Two screw heads stand on top of a prosthetic foot's main spring at midfoot, where they could chafe the foot shell and collect dirt. Design their cover.

Coordinates start midway between the screws on the spring's upper face; x forward, mm.

- Screws at y = ±13: washers 18 across and 1.6 thick, with heads 10.5 across on top, 4.9 high overall.
- The spring is 57 wide, flat to x = 19, then curves up on a 170 radius.
- A 4 mm hole at x = 17 on the centreline ends a slit that runs forward. The hole should be covered, but the two halves of the spring ahead must move freely.
- The shell leaves 10 above the spring.
- No load beyond rubbing. It is glued down, and a workshop must be able to peel it off to check the screws.
- Rain, -10 to 60 °C.

Production is 1,000 a year.

A cover that rubs against a shell and has to peel off should be soft, so it is EPDM rubber, pressed in a two-part mould that parts along the underside.

In plan it is 49.6 mm wide round the screws and narrows to a rounded point about 31 mm ahead. That covers the slit's end hole and leaves most of the slit free. The top falls from nearly 7 mm at the rear to about 3 mm at the point, inside the 10 mm of room, and its upper edge has a 2.8 mm radius so that it does not catch the shell.

Two stepped hollows follow the washers and heads with 0.2 to 0.5 mm of clearance, so the rubber lies flat on the spring. About 1 mm remains over the heads. Under the point, the lower face follows the spring's upward curve, which keeps the glue line even.

CAD program (CadQuery, mm):

```python
"""Cap."""

import math

import cadquery as cq

WIDTH = 57
MID_SLOPE = 12
TOE_RISE = 12
KEEL_T = 6
TOP_FLAT, TOP_BALL_R = 56, 170
MID_BOLT_ON_FLAT = 37
MID_BOLT_Y = 13
CAP_REAR, CAP_SHOULDER, CAP_POINT, CAP_HALF = -11.3, 9, 35, 24.8
CAP_CORNER_R, CAP_DRAFT, CAP_EDGE_R = 8, 5, 2.8
CAP_CROWN = [(-14, 7), (10, 5.7), (38, 2.2)]
CAP_ROOM = [(9.3, 0), (9.2, 1.9), (5.7, 1.9), (5.6, 3.2), (2.7, 5.1)]  # radius and height over washer and bolt head
MID_BOLTS = [(0, y) for y in (-MID_BOLT_Y, MID_BOLT_Y)]
PAST = 100  # a cut that runs right through


def cap_outline():
    return (
        cq.Sketch()
        .polygon([
            (CAP_REAR, -CAP_HALF),
            (CAP_SHOULDER, -CAP_HALF),
            (CAP_POINT, 0),
            (CAP_SHOULDER, CAP_HALF),
            (CAP_REAR, CAP_HALF),
            (CAP_REAR, -CAP_HALF),
        ])
        .vertices()
        .fillet(CAP_CORNER_R)
    )


def keel_top():
    """The keel under the cap: middle flat and ball, with the bolts' line at x = 0."""
    ball_start = TOP_FLAT - MID_BOLT_ON_FLAT

    def on_ball(degrees):
        a = math.radians(degrees)
        return ball_start + TOP_BALL_R * math.sin(a), TOP_BALL_R * (1 - math.cos(a))

    turn = MID_SLOPE + TOE_RISE
    toe = on_ball(turn)
    return (
        cq.Workplane("XZ")
        .moveTo(-MID_BOLT_ON_FLAT, 0)
        .lineTo(ball_start, 0)
        .threePointArc(on_ball(turn / 2), toe)
        .lineTo(toe[0], -KEEL_T)
        .lineTo(-MID_BOLT_ON_FLAT, -KEEL_T)
        .close()
        .extrude(WIDTH, both=True)
    )


room = (
    cq.Workplane("XZ")
    .polyline([(0, 0), *CAP_ROOM, (0, CAP_ROOM[-1][1])])
    .close()
    .revolve(360, (0, 0, 0), (0, 1, 0))
)

crown = (
    cq.Workplane("XZ")
    .moveTo(*CAP_CROWN[0])
    .threePointArc(CAP_CROWN[1], CAP_CROWN[2])
    .lineTo(CAP_CROWN[-1][0], PAST)
    .lineTo(CAP_CROWN[0][0], PAST)
    .close()
    .extrude(WIDTH, both=True)
)

cap = (
    cq.Workplane("XY")
    .placeSketch(cap_outline())
    .extrude(2 * KEEL_T, taper=CAP_DRAFT)
    .cut(crown)
    .faces(">Z")
    .edges()
    .fillet(CAP_EDGE_R)
    .cut(keel_top())
)
for x, y in MID_BOLTS:
    cap = cap.cut(room.translate((x, y, 0)))

result = cap
```
